- Closes a pressurised scent bottle that screws neck down into a drone by hand. It must open only when seated, and stay in the bottle when that is unscrewed.
- Heights from the deck's top, bottle above.
- Bottle: M28×1.5 thread, lip at 11 mm, neck 38 mm across, 28×2 O-ring in the lip.
- Socket: top at 3 mm; M20×1.5 thread down to -6.4; smooth 14 mm bore from -8.8 to -12.5; fixed 2 mm pin, tip at -9.5.
- Inside go a 6 mm steel ball, a 6 mm spring above it and an M12×1 strainer, its thread 6 mm long, its 3 mm head resting on the cap's top at 19 mm.
- Also takes an 11.5×1.5 O-ring and an M5 relief valve, 8 mm long.
- Workshop spanner: 36 mm.
- 2 bar in use, 3 bar relief, 4.5 bar test; rose water.
- Three a year.

Nearly everything here is round and must seal, so I turn it from 6061-T6 in two chuckings. Then I mill the two flats, and drill and tap the relief valve's hole.

The ball rests on the edge of a 4 mm hole at -9.5 mm, and pressure helps to shut it. When the cap seats on the socket, the pin holds the ball 0.76 mm up. On the way out it shuts after that distance.

The nose is 13.9 mm across, with an 11.7 mm groove for the O-ring. In the 14 mm bore the 1.5 mm cord is squeezed to 1.15 mm. The ring's middle stays in the bore for 1.6 mm of the way out, so the ball shuts before the seal opens.

Between the threads is a flange 8 mm high with two flats for the 36 mm spanner. The cap can be spanner-tight in the bottle and hand-tight in the socket, so the socket's thread lets go first. The relief valve screws into one flat, level with the middle of the flange, and reaches the 7.5 mm ball chamber.

CAD program (CadQuery, mm):

```python
"""Bottle cap."""

import math
import cadquery as cq

NECK_D = 38
NECK_THREAD = 28
COLLAR_H = 3
CAP_THREAD = 20
CAP_THREAD_Z = -5.2
THREAD_LEAD = 1.2
NOSE_D = 13.9
NOSE_Z = -12.2
NOSE_GROOVE = (11.7, 2)
NOSE_GROOVE_Z = -11.4
LIP_Z, CAP_TOP = 11, 19
CAP_FLATS = 36
SAFETY_L = 8
SAFETY_Z, SAFETY_TAP = (COLLAR_H + LIP_Z) / 2, SAFETY_L + 1.5
RELIEF_W, RELIEF_DEPTH = 2.5, 1.1            # behind each of the cap's threads
BALL_BORE = 7.5
BALL_SEAT = 4
SEAT_Z = -9.5
STRAINER = (12, 6)
PORT_THREAD = 5
PORT_TAP = 5
PORT_DRILL = 7
WAY_D = 1.6
MANIFOLD_WAY = 2.5


def tan(a):
    return math.tan(math.radians(a))


def port(plane, depth, way=WAY_D, deeper=0):
    """An M5 liquid port against the plane's normal, and the way that leads on from it."""
    mouth = cq.Workplane(plane)
    tap = mouth.circle(PORT_THREAD / 2).extrude(-(PORT_TAP + deeper))
    drill = mouth.circle(2.1).extrude(-(PORT_DRILL + deeper))
    return tap.union(drill).union(mouth.circle(way / 2).extrude(-depth))


def spun(points):
    """A solid of revolution about z, from its radii and heights."""
    return cq.Workplane("XZ").polyline(points).close().revolve(360, (0, 0, 0), (0, 1, 0))


flange, neck, low, nose, bore = NECK_D / 2, NECK_THREAD / 2, CAP_THREAD / 2, NOSE_D / 2, BALL_BORE / 2
groove, groove_top = NOSE_GROOVE[0] / 2, NOSE_GROOVE_Z + NOSE_GROOVE[1]
shelf = CAP_TOP - STRAINER[1]

cap = spun([
    (BALL_SEAT / 2, NOSE_Z), (nose, NOSE_Z),
    (nose, NOSE_GROOVE_Z), (groove, NOSE_GROOVE_Z), (groove, groove_top), (nose, groove_top),
    (nose, CAP_THREAD_Z), (low - THREAD_LEAD, CAP_THREAD_Z), (low, CAP_THREAD_Z + THREAD_LEAD),
    (low, COLLAR_H - RELIEF_W), (low - RELIEF_DEPTH, COLLAR_H - RELIEF_W), (low - RELIEF_DEPTH, COLLAR_H),
    (flange, COLLAR_H), (flange, LIP_Z), (neck - RELIEF_DEPTH, LIP_Z), (neck - RELIEF_DEPTH, LIP_Z + RELIEF_W),
    (neck, LIP_Z + RELIEF_W), (neck, CAP_TOP - 1), (neck - 1, CAP_TOP),
    (STRAINER[0] / 2, CAP_TOP), (STRAINER[0] / 2, shelf - 2), (5.5, shelf - 2), (5.5, shelf - 4), (bore, shelf - 4),
    (bore, SEAT_Z + (bore - BALL_SEAT / 2) / tan(59)), (BALL_SEAT / 2, SEAT_Z),
])

# spanner-tight in the bottle, so that the hand-tight socket always lets go first
cap = cap.intersect(cq.Workplane("XY").box(CAP_FLATS, 2 * NECK_D, 2 * NECK_D))

safety = cq.Plane.named("YZ", origin=(CAP_FLATS / 2, 0, SAFETY_Z))
cap = cap.cut(port(safety, CAP_FLATS / 2 - 2, MANIFOLD_WAY, SAFETY_TAP - PORT_TAP))

result = cap
```
